Two hinges side by side form the exoskeleton's elbow. Their upper leaves are 3 mm thick and bolted behind a 4 mm front plate. We need a bar behind the leaves that ties the hinges together and keeps the plate from flexing between them. The wearer's arm lies just behind it, so nuts and bolt ends must not touch the sleeve.

Measure from the middle of the hinge axis. The four M6 bolts are 22 mm above it, at 16 and 38 mm to each side. They come from the front, and their lock nuts are 7 mm high. The hinge knuckles are 10 mm in diameter. There is room from 6 to 39 mm above the axis and 69 mm to each side. The muscles press the hinges upward with 1.8 kN in all, shared by both. For indoor use; 20 a year, two to a suit.

The sleeve decides the section. A channel with its web on the hinge leaves and its flanges to the rear hides the nuts between them. The front plate, leaf and web add up to 8.5 mm, so a 16 mm bolt ends 7.5 mm above the web. The flanges stand 13.5 mm above it, so bolt and nut stay 6 mm below their tips. But those tips face the arm, and left plain they would turn square 1.5 mm sheet edges and four sharp end corners toward it. So the four corners are rounded to 3 mm in the laser cut, and the tips' edges are broken by 0.3 mm after bending, before the bar is painted.

The bar is 25 mm wide, 15 mm high and 130 mm long, laser-cut and bent from 1.5 mm S355. Centred on the bolts, its lower edge stays 4.5 mm clear of the knuckles. The flanges stiffen the joint between the hinges, where the flat plate alone would flex.

Besides the four 6.6 mm bolt holes there is a 10 mm hole near each end. The middle is left unperforated: a 10 mm hole there would clear the bolt holes by 7.7 mm, but it would save only 1 g and weaken the bar between the hinges.

The part in CadQuery (millimetres):

```python
"""Elbow cross bar. Origin at one end, in the middle of the web's front face: x up, y along the bar, z to the rear.
The middle of the hinge axis is at x = -22, y = 65, z = -1.5."""

import cadquery as cq

CHANNEL = (25, 15, 1.5)  # mounting channel: web, flange, thickness
WEB, FLANGE, GAUGE = CHANNEL
TIP_R = 3  # corners of the flanges' tips, which face the arm
PERF_HOLE = 10
THICK = 4  # the front plate and its side leg
CLEAR = {4: 4.5, 5: 5.5, 6: 6.6, 8: 9, 10: 11, 12: 13}
BALL_SEAT = 40
ELBOW = (-21, -45, -443)
PATCH_T = 8  # a plate on the upper arm; here it only helps to set the bar's length
BAR_X = BALL_SEAT + PATCH_T
CUFF_W = 2 * (BAR_X - ELBOW[0] - THICK)
ELBOW_HINGE_X = 27
ELBOW_HINGE_HOLES = (11, 22)
BOTH = (1, -1)


def channel(length, size=CHANNEL):
    """Channel along y, its web on the XY plane and its flanges up."""
    web, height, t = size
    inside = (
        cq.Workplane("XY", origin=(0, 0, t))
        .box(web - 2 * t, length, height - t, centered=(True, False, False))
        .edges("|Y and <Z")
        .fillet(t)
    )
    return (
        cq.Workplane("XY")
        .box(web, length, height, centered=(True, False, False))
        .edges("|Y and <Z")
        .fillet(2 * t)
        .cut(inside)
    )


HINGE_BOLT_X = [j * ELBOW_HINGE_X + k * ELBOW_HINGE_HOLES[0] for j in BOTH for k in BOTH]
length = CUFF_W
holes = [(CUFF_W / 2 + x, CLEAR[6]) for x in HINGE_BOLT_X] + [(y, PERF_HOLE) for y in (10, CUFF_W - 10)]

piece = channel(length)
for y, d in holes:
    piece = piece.cut(cq.Workplane("XY").center(0, y).circle(d / 2).extrude(5, both=True))

# the tips' edges are also broken by 0.3 before painting
result = piece.edges("|X").edges(">Z").fillet(TIP_R)
```
